Bare metal fingertips slip on smooth parts, so each of the eight digits on a two-handed robot needs a gripping surface: 400 a year. The gripping side of the tip is a flat about 27 mm long, measured from the last joint's axis, and 12.4 mm wide between its chamfers, and a slot for the joint's tongue cuts through it over the first 5.4 mm. A tip presses with about 7 N, and the parts it handles in a teaching workshop may be oily.

Oil rules out natural rubber, which swells in it, so the pad is nitrile rubber, NBR. It is laser-cut from 1.5 mm sheet, which needs no mould, and bonded on.

At 19 × 11 mm it fills most of the flat. It starts 8.5 mm from the joint's axis, 3.1 mm clear of the slot, and runs to the end of the flat, where small parts are pinched. At each side it stays 0.7 mm inside the chamfer, so an edge is less likely to catch and peel. The 3 mm corners serve the same end.

Pressed flat, 7 N over about 200 mm² is only 0.035 MPa. The rubber hardly yields at that, so a thicker pad would gain little and would make the tip bulkier.

The model, in FreeCAD:

```python
"""Finger pad. The origin is the middle of its bonded face, 18 mm along the flat from the joint's axis; x runs toward the finger's end, z out toward the gripped part."""

import FreeCAD as App
import Part
from FreeCAD import Vector


def rounded(width, height, radius, thickness):
    """A centred plate with rounded upright edges, its underside on z = 0."""
    box = Part.makeBox(width, height, thickness, Vector(-width / 2, -height / 2, 0))
    upright = [e for e in box.Edges if e.BoundBox.ZLength > thickness / 2]
    return box.makeFillet(radius, upright)


pad = rounded(19, 11, 3, 1.5)

result = pad
Part.show(result)
```
